When power fails, a user frees a gripper's workpiece by turning the end of its lead screw, and the cap round that shaft end must clamp the bearings behind it and keep dirt out. From the bearing holder's outer face, measured outward, the outer rings of two matched 708 bearings, each 7 mm wide (22 mm seat), lie at -1.7 mm and the steel end cover's inner face at 16.3 mm. The holder is 44 mm across, with four M3 × 25 screws on a 37 mm circle, at 20° above and below the horizontal on each side. A lock nut, 15 mm over its corners, reaches 4.8 mm; the shaft is 8 mm thick up to 6.8 mm and 7 mm beyond, where a 7 × 14 × 4 seal runs. The cover is held by M3 screws on a 16 mm square. Thrust on the rings reaches 1,600 N. Yearly number: 200.

Everything here centres on the shaft, so I turn the cap from 6061 and drill eight holes.

A spigot, 21.96 mm across and 2.5 mm long, enters the bearing seat and presses on the outer rings. It holds the flange 0.8 mm off the holder. That gap must stay open, so that the screws clamp the bearings: each ring of a matched pair may be 0.25 mm under its 7 mm, so with a gap of 0.3 mm the flange could meet the holder and leave the rings 0.2 mm loose. With 0.8 mm, the narrowest pair still leaves 0.3 mm open. With rings of full width, the nose ends at the cover. The narrowest pair lets the cap sit 0.5 mm deeper, and a shim ring between nose and cover, 29 mm across with a 15 mm bore and holes for the cover's four screws, then fills that space.

The flange is 44 mm across and 5.5 mm thick. Thrust adds 400 N to each of its four screws. Inside, an 18 mm room gives the lock nut 1.5 mm a side, then the bore narrows to 10 mm round the shaft.

The nose is 29 mm across, which leaves 1.2 mm beside the M3 heads on the flange, and it ends flat against the end cover. A pocket 14 mm wide and 4 mm deep takes the seal from outside, so it can be changed with only the end cover off. Four M3 threads, 6 mm deep, stand round it.

The part in build123d (millimetres):

```python
"""Release cap. z = 0 under the flange. The spigot clamps the outer rings, the nose carries the seal and the end cover."""

import math
from build123d import *

LENGTH = 225
HOUSING_L = 150
LEAD_IN = 0.4
PLATE_T = 8
PLATE_X = HOUSING_L / 2 + PLATE_T
SHEET = 1
RELEASE_SQUARE = 16
FIXED_X = -79.5
BEARING_D = 22
BEARING_W = 7
HOLDER_D = 44
HOLDER_T = 12.2
HOLDER_LIP_D = 18
HOLDER_PCD = 37
HOLDER_SCREWS = [(HOLDER_PCD / 2 * math.cos(math.radians(a)), HOLDER_PCD / 2 * math.sin(math.radians(a))) for a in (20, 160, 200, 340)]
CAP_T, CAP_NOSE_D, CAP_NECK_D, CAP_ROOM, SEAL_D, SEAL_W = 5.5, 29, 10, 6, 14, 4
CAP_GAP = 0.8  # stays open, so that the cap's screws clamp the outer rings; the narrowest pair takes 0.5 of it
CAP_X = PLATE_X + HOLDER_T + CAP_GAP
CAP_SPIGOT = CAP_X + FIXED_X - 2 * BEARING_W
CAP_L = LENGTH / 2 - SHEET - CAP_X
NOSE_SCREWS = [(i * RELEASE_SQUARE / 2, j * RELEASE_SQUARE / 2) for i in (-1, 1) for j in (-1, 1)]
PITCH = {2: 0.4, 3: 0.5, 4: 0.7, 5: 0.8, 6: 1, 8: 1.25}
CORE = {2: 1.6, 3: 2.5, 4: 3.3, 5: 4.2, 6: 5, 8: 6.8}
CLEAR = {2: 2.4, 3: 3.4, 4: 4.5, 6: 6.6}
FIT = 0.02  # the spigot's radius is so much smaller than the bearing seat's
RUN_OUT = 3
UP = (0, 0, 1)
SINK = (Align.CENTER, Align.CENTER, Align.MAX)


def facing(way, points):
    """Places on a face that looks along way."""
    return [Location(Plane(p, z_dir=way)) for p in points]


def level(z, points, way=UP):
    return facing(way, [(x, y, z) for x, y in points])


def drilled(d, depth):
    Cylinder(d / 2, depth, align=SINK, mode=Mode.SUBTRACT)


def tapped(d, depth):
    drilled(d, depth)
    drilled(CORE[d], depth + RUN_OUT * PITCH[d])


def turned(*profile):
    """Revolves an outline of (radius, z) points about z."""
    with BuildSketch(Plane.XZ) as outline:
        Polygon(*profile, align=None)
    revolve(outline.sketch, Axis.Z)


room, spigot, seal, neck, nose = HOLDER_LIP_D / 2, BEARING_D / 2 - FIT, SEAL_D / 2, CAP_NECK_D / 2, CAP_NOSE_D / 2
with BuildPart() as cap:
    turned((room, -CAP_SPIGOT), (spigot - LEAD_IN, -CAP_SPIGOT), (spigot, LEAD_IN - CAP_SPIGOT), (spigot, 0), (HOLDER_D / 2, 0), (HOLDER_D / 2, CAP_T), (nose, CAP_T), (nose, CAP_L),
           (seal + LEAD_IN, CAP_L), (seal, CAP_L - LEAD_IN), (seal, CAP_L - SEAL_W), (neck, CAP_L - SEAL_W), (neck, CAP_ROOM), (room, CAP_ROOM))
    with Locations(*level(CAP_T, HOLDER_SCREWS)):
        drilled(CLEAR[3], CAP_T)
    with Locations(*level(CAP_L, NOSE_SCREWS)):
        tapped(3, 6)

result = cap.part
```
